Each flank of a mobile robot is closed by a panel that one person lifts off to reach the battery. The same panel fits both sides. Datum: below the drive axle on the floor; x to the rear, z up.

- Neighbouring covers meet it along lines through (x, z) = (-529, 126), (458, 126), (498, 410), (421, 593), (-452, 593), (-560, 200), the corner at (-452, 593) rounded by 50 mm.
- Holding magnets, 32 mm across, behind it at (-394, 345), (-394, 555), (150, 205), (400, 205), (400, 555).
- Hatch through (-511, 153), (-287, 153), (-279, 195), (-333, 315), (-499, 315), (-531, 198), corners rounded by 5 mm.
- Fan, 120 mm square, behind (333, 305), its blades 16 mm in from the panel's outer face; a soft filter mat and a plate with 10 mm slots lie between. Air must also pass high up at the front.
- Fingers must stay out of the fan. Painted; knocks from trolleys.
- 300 a year.

The magnets settle the material: the panel has to be steel. It is flat, so one laser cut in 1.5 mm DC01 makes it, with no bend and no left or right version. It weighs about 4.9 kg, which one person can lift off.

The outline follows the neighbours' lines, with a 50 mm radius at the upper front corner. The hatch's opening is cut 1 mm outside the hatch's given lines all round.

Air passes through two fields of thirty slots, one over the fan and one high at the front. Each slot is 16 x 6 mm, and a field opens about 26 cm². The width keeps fingers safely out of the fan, whose blades are 16 mm behind the panel's outer face: for a slot up to 6 mm wide, ISO 13857 asks for 10 mm. A slot 7 mm wide would need 20 mm, 4 mm more than there is, and the soft mat and the plate's wider slots wouldn't make up for that. The slots lean by 8° at the rear and 15.5° at the front, parallel to the panel's nearest edge. Both fields stay clear of the magnets, so these bear on whole sheet.

The model, in CadQuery:

```python
"""Side panel."""

import math
import cadquery as cq

SILL = 126
PANEL_TOP = 593
TAIL_SEAM = 421
GAP = 1
BELT_SIDE = 200
PANEL = ((-529, SILL), (458, SILL), (498, 410), (TAIL_SEAM, PANEL_TOP), (-452, PANEL_TOP), (-560, BELT_SIDE))
PANEL_RADIUS = 50  # upper front corner
PANEL_THICK = 1.5
HATCH = ((-511, 153), (-287, 153), (-279, 195), (-333, 315), (-499, 315), (-531, 198))
HATCH_RADIUS = 5
VENTS = (((-432, 388), 15.5), ((292, 242), 8))  # each field's lowest, foremost slot, and its lean
VENT_COUNT, VENT_PITCH, VENT_SLOT = (5, 6), (25, 24), (16, 6)  # no wider, or fingers reach the fan

# x and y are the vehicle's x and z.
panel = (
    cq.Workplane("XY")
    .polyline(PANEL)
    .close()
    .extrude(PANEL_THICK)
    .edges("|Z")
    .edges(">Y")
    .edges("<X")
    .fillet(PANEL_RADIUS)
)

hatch = (
    cq.Workplane("XY")
    .polyline(HATCH)
    .close()
    .offset2D(GAP, "intersection")
    .extrude(PANEL_THICK)
    .edges("|Z")
    .fillet(HATCH_RADIUS + GAP)
)
panel = panel.cut(hatch)

for (x, z), lean in VENTS:
    places = [
        (x + i * VENT_PITCH[0] + j * VENT_PITCH[1] * math.tan(math.radians(lean)), z + j * VENT_PITCH[1])
        for i in range(VENT_COUNT[0])
        for j in range(VENT_COUNT[1])
    ]
    slots = cq.Workplane("XY").pushPoints(places).slot2D(*VENT_SLOT, angle=90 - lean).extrude(PANEL_THICK)
    panel = panel.cut(slots)

result = panel
```
